The tank of a mopping robot should hold 70 ml or more. Positions are (right, rearward) from the robot's axis, heights from the floor. It stands on a chassis floor at 23 mm, inside a wall of 170 mm radius, with a blower hood to the left at 35.5 right. A pad drive reaches under it: up to 47.5 mm high as far as 119 rearward, with a tower to 108. Screw posts end at 70 mm at (45, 158.5) and (115, 119). The dock fills it from behind through a valve for a 7 mm hole at 56 right, 62 high, without knowing the level; surplus may leave through a 9.2 mm chassis hole at (58, 130). A lid, joined for good, carries a suction tube at (88, 130). Water with cleaner; 300,000 a year.

Behind the pad drive alone there would be only about 65 ml, so the tank also reaches forward over the drive. Its underside steps up to 48.5 mm ahead of 121 mm rearward. Together the two parts hold about 82 ml.

The dock doesn't know the level, so a standpipe sets it: its bore narrows from 5.6 mm at the foot to 4.5 at the top, which lies at 70 mm, 2 below the rim. It vents the tank while filling and leads surplus down through the chassis. It ends 1 mm below the chassis, so drips don't creep inside.

PP resists water and cleaners, and welds to a lid of its own kind. The walls are 1.6 mm. It is injection moulded from the open top, with a slide for the 7 mm filling hole in the flat rear wall.

Two ears at the rim, 2 mm thick, lie on the posts.

The part in OpenSCAD (millimetres):

```openscad
// Water tank. Holds 80 ml. A standpipe vents it, and leads what the dock fills too much through the chassis onto the right pad.
//
// x runs to the robot's left, so places to the right of its axis have a negative x; y runs rearward, and z up from the floor.

$fn = 96;
eps = 0.01;

RADIUS = 175;
WALL = 2.5;
THIN = 2;
DRAFT = 0.6;
SKIN_DRAFT = 1;
CORNER_R = 0.8;  // inside corners between walls
BASE = 20.5;
FLOOR = BASE + WALL;
CLEAR = 3.2;
TANK_PLAN = [[-37, 109], [-37, 153], [-71, 153], [-110, 128], [-110, 109]];
TANK_R = 3;
TANK_TOP = 72;
// ahead of its step, the tank lies over the right pad drive
TANK_WALL = 1.6;
TANK_STEP = 121;
TANK_SHELF = 48.5;
TANK_SCREWS = [[-45, 158.5], [-115, 119]];
REFILL = [-56, 62];
REFILL_D = 7;
TAB_W = 7.4;
OVERFLOW_AT = [-58, 130];
bore = 5.6;
pipe = 8.8;
OVERFLOW_TOP = 70;

function lean(height, angle = SKIN_DRAFT) = height * tan(angle);

module slot(a, b, w) {
    hull()
        for (p = [a, b])
            translate(p) circle(d = w);
}

// The tank's outline, moved inward by inset.
module tank_plan(inset = 0) {
    offset(r = TANK_R - inset) offset(delta = -TANK_R) polygon(TANK_PLAN);
}

// The tank's outline from base down to tip; it narrows toward the tip by the draft angle.
module tank_prism(inset, base, tip) {
    hull() {
        translate([0, 0, base])
            linear_extrude(eps) tank_plan(inset);
        translate([0, 0, tip])
            linear_extrude(eps) tank_plan(inset + lean(base - tip, DRAFT));
    }
}

// A round peg that narrows from base to tip; its root reaches eps past the base.
module peg(d, base, tip, over = 0) {
    h = abs(tip - base);
    way = sign(tip - base);
    translate([OVERFLOW_AT[0], OVERFLOW_AT[1], base - way * eps])
        rotate([way < 0 ? 180 : 0, 0, 0])
            cylinder(h = h + eps + over, r1 = d / 2 + lean(eps, DRAFT), r2 = d / 2 - lean(h + over, DRAFT));
}

// The space below the shelf; only its upper rear corner is round.
module step(by) {
    foot = [TANK_STEP + by + lean(TANK_SHELF - FLOOR), FLOOR];
    corner = [TANK_STEP + by, TANK_SHELF + by];
    front = [0, TANK_SHELF + by];
    r = CORNER_R + by;
    translate([-RADIUS, 0, 0])
        rotate([90, 0, 90])
            linear_extrude(RADIUS)
                hull() {
                    offset(r = r) offset(delta = -r) polygon([[0, FLOOR], foot, corner, front]);
                    polygon([[0, FLOOR], foot, front]);
                }
}

module room() {
    difference() {
        tank_prism(TANK_WALL, TANK_TOP, FLOOR + THIN);
        step(TANK_WALL);
    }
}

module shell() {
    difference() {
        union() {
            translate([0, 0, TANK_TOP - THIN])
                linear_extrude(THIN) {
                    tank_plan();
                    slot(TANK_SCREWS[0], [TANK_SCREWS[0][0], 150], TAB_W);
                    slot(TANK_SCREWS[1], [-106, 124.5], TAB_W);
                }
            tank_prism(0, TANK_TOP - THIN, FLOOR + 0.3);
        }
        step(0);
        room();
    }
}

difference() {
    union() {
        shell();
        peg(pipe, FLOOR + THIN, OVERFLOW_TOP);
        peg(pipe, FLOOR + 0.3, BASE - 1);
    }
    peg(bore, BASE - 1, OVERFLOW_TOP, eps);
    for (p = TANK_SCREWS)
        translate([p[0], p[1], TANK_TOP - THIN - eps])
            cylinder(h = THIN + 2 * eps, d = CLEAR);
    translate([REFILL[0], 160, REFILL[1]])
        rotate([90, 0, 0])
            cylinder(h = 12, d = REFILL_D);
}
```
